The last piece of a robot arm carries the gripper and houses a small circuit board. Distances run from its seam with the last joint.

- Joint: recess Ø80, 9.5 mm deep; 12 radial M4 countersinks at 4.25 mm; Ø3 dowel at radius 36.5.
- Gripper: ISO 9409-1-50-4-M6 with its Ø63 spigot, at most 50 mm from the seam.
- Board: Ø63, on three 22 mm pillars with M3 studs at radius 21. Its lamps shine outward about 8 mm from the seam.
- A diffusing ring, bore 90.4, outside 98 and 12.7 mm long, surrounds the lamps.
- One M8 × 1 push button, and two M8 × 1 sockets side by side, 12 mm apart, reach the hollow from outside.
- Peak torque 107 Nm. Hands touch it.
- Yearly need: 500.

Nearly every surface is round and the flange must run true to the seam, so I turn it from 6061-T6 bar. Milling adds the holes and seats. Tumbling takes off the burrs that hands would find, and it is anodised black.

A 65 mm hollow takes the 63 mm board. Outside, a 90 mm neck carries the diffusing ring, and 12 windows of 5 mm let the lamps through. The ring is bedded in clear polyurethane, which seals them. Behind the neck the body grows to 98 mm, flush with the ring, and there the button and sockets have flat spot faces.

The spigot's end is 41 mm from the seam. At 107 Nm each M6 on the 50 mm circle carries 107 / (4 × 0.025) = 1,070 N. Their threads are 8 mm deep, and the drill's point stops about 2 mm short of the hollow, so none of them leaks. The pillars' threads are turned 15° or more from them, which leaves 2.7 mm of metal between.

CAD program (CadQuery, mm):

```python
"""Tool end. The gripper's side points to -z, and the seam from which the brief measures lies at z = -10."""

import math
import cadquery as cq

SEAM_FIT = 0.1
LEAD_IN = 0.5  # chamfer on seats and spigots
BREAK = 0.4  # chamfer on the cut edges that a hand meets
SLIDE = 1
SEAM_DRAW = 0.1  # how much nearer the shoulder a seam's threads lie than their countersinks
SINK_ROOM = 1  # room for the countersink
DOWEL_IN = 6.5
PITCH = {3: 0.5, 6: 1}

# A spigot in a recess; the cones of its radial screws leave no play, and draw the shoulders together.
SEAM_R, SEAM_BORE_R, SEAM_WIDTH, SEAM_SCREW, SEAM_COUNT, DOWEL_D, DOWEL_R = 40, 32.5, 10, 4, 12, 3, 36.5
SEAM_LENGTH, SEAM_DEPTH = SEAM_WIDTH - 1, SEAM_WIDTH - 0.5
THREAD_AT = (SEAM_DEPTH - SINK_ROOM) / 2 - SEAM_DRAW

TOOL_R, TOOL_NECK_R, TOOL_BAND, LIGHT, TOOL_FACE = 49, 45, 13, 9, 44
ISO_SPIGOT, ISO_SPIGOT_H, ISO_RECESS, ISO_RECESS_H, ISO_CIRCLE, ISO_PIN, ISO_THREAD = 63, 7, 31.5, 6.5, 50, 6, 8
FITTING_Z, FITTING_SEAT, FITTING_BACK, TOOL_SOCKET_X, BUTTON_SPOT, SOCKET_SPOT = 33, 47, 17, 6, 13, 10.5  # button and M8 sockets
TOOL_FLOOR = 38
TOOL_PILLAR_R = 21
TOOL_PILLAR_ANGLE = 30
WINDOW_D, WINDOW_Z = 5, 18  # light from the board's lamps
TOOL_TIP = TOOL_FACE + ISO_SPIGOT_H


def tapped_hole(d, depth):
    """A blind thread below z = 0, with the drill's point."""
    core, drilled = d - PITCH[d], depth + 2 * PITCH[d]
    point = core / 2 / math.tan(math.radians(70))
    return (
        cq.Workplane("XZ")
        .polyline([(0, 1), (d / 2, 1), (d / 2, -depth), (core / 2, -depth), (core / 2, -drilled), (0, -drilled - point)])
        .close()
        .revolve(360, (0, 0, 0), (0, 1, 0))
        .val()
    )


def radial_hole(r, z, d, depth):
    """A cutter along x, from radius r inward."""
    return cq.Workplane("YZ", origin=(r, 0, z)).circle(d / 2).extrude(-depth)


def make_tool_end():
    spigot_r = SEAM_R - SEAM_FIT / 2
    spigot_top = SEAM_LENGTH - SEAM_WIDTH
    neck_end = SLIDE + TOOL_BAND + LIGHT
    iso_r, recess_r = ISO_SPIGOT / 2, ISO_RECESS / 2

    # Half of the round piece's section
    part = (
        cq.Workplane("XZ")
        .polyline([
            (0, -TOOL_FLOOR),
            (SEAM_BORE_R, -TOOL_FLOOR),
            (SEAM_BORE_R, spigot_top),
            (spigot_r - LEAD_IN, spigot_top),
            (spigot_r, spigot_top - LEAD_IN),
            (spigot_r, -SEAM_WIDTH),
            (TOOL_NECK_R - LEAD_IN, -SEAM_WIDTH),
            (TOOL_NECK_R, -SEAM_WIDTH - LEAD_IN),
            (TOOL_NECK_R, -neck_end),
            (TOOL_R - BREAK, -neck_end),
            (TOOL_R, -neck_end - BREAK),
            (TOOL_R, -TOOL_FACE + 1),
            (TOOL_R - 1, -TOOL_FACE),
            (iso_r, -TOOL_FACE),
            (iso_r, -TOOL_TIP + LEAD_IN),
            (iso_r - LEAD_IN, -TOOL_TIP),
            (recess_r + LEAD_IN, -TOOL_TIP),
            (recess_r, -TOOL_TIP + LEAD_IN),
            (recess_r, ISO_RECESS_H - TOOL_TIP),
            (0, ISO_RECESS_H - TOOL_TIP),
        ])
        .close()
        .revolve(360, (0, 0, 0), (0, 1, 0))
    )

    # Seam screws and windows
    screw = radial_hole(SEAM_R + 1, THREAD_AT - SEAM_WIDTH, SEAM_SCREW, SEAM_R - SEAM_BORE_R + 2)
    window = radial_hole(TOOL_NECK_R + 1, -WINDOW_Z, WINDOW_D, TOOL_NECK_R - SEAM_BORE_R + 2)
    for k in range(SEAM_COUNT):
        angle = (180 + 360 * k) / SEAM_COUNT
        part = part.cut(screw.rotate((0, 0, 0), (0, 0, 1), angle))
        part = part.cut(window.rotate((0, 0, 0), (0, 0, 1), angle))

    # Seam dowel
    part = part.cut(
        cq.Workplane("XY", origin=(DOWEL_R, 0, spigot_top)).circle((DOWEL_D - 0.02) / 2).extrude(-DOWEL_IN - 1.5)
    )

    # ISO flange
    iso_thread = tapped_hole(6, ISO_THREAD)
    iso_face = cq.Plane(origin=(0, 0, -TOOL_TIP), xDir=(1, 0, 0), normal=(0, 0, -1))
    part = part.cut(
        cq.Workplane(iso_face)
        .polarArray(ISO_CIRCLE / 2, 45, 360, 4)
        .eachpoint(lambda at: iso_thread.moved(at), True)
    )
    part = part.cut(cq.Workplane(iso_face).center(-ISO_CIRCLE / 2, 0).circle(ISO_PIN / 2).extrude(-ISO_THREAD))

    # Pillars
    pillar_thread = tapped_hole(3, 6)
    part = part.cut(
        cq.Workplane("XY", origin=(0, 0, -TOOL_FLOOR))
        .polarArray(TOOL_PILLAR_R, TOOL_PILLAR_ANGLE, 360, 3)
        .eachpoint(lambda at: pillar_thread.moved(at), True)
    )

    # Button and sockets
    button = cq.Workplane("YZ", origin=(-FITTING_SEAT, 0, -FITTING_Z))
    sockets = cq.Workplane("XZ", origin=(0, FITTING_SEAT - 1, -FITTING_Z)).pushPoints(
        [(TOOL_SOCKET_X, 0), (-TOOL_SOCKET_X, 0)]
    )
    part = part.cut(button.circle(BUTTON_SPOT / 2).extrude(-4))
    part = part.cut(sockets.circle(SOCKET_SPOT / 2).extrude(-4))

    # M8 x 1
    button = cq.Workplane("YZ", origin=(-FITTING_SEAT, 0, -FITTING_Z))
    sockets = cq.Workplane("XZ", origin=(0, FITTING_SEAT - 1, -FITTING_Z)).pushPoints(
        [(TOOL_SOCKET_X, 0), (-TOOL_SOCKET_X, 0)]
    )
    part = part.cut(button.circle(8 / 2).extrude(FITTING_BACK))
    part = part.cut(sockets.circle(8 / 2).extrude(FITTING_BACK))
    return part


result = make_tool_end()
```
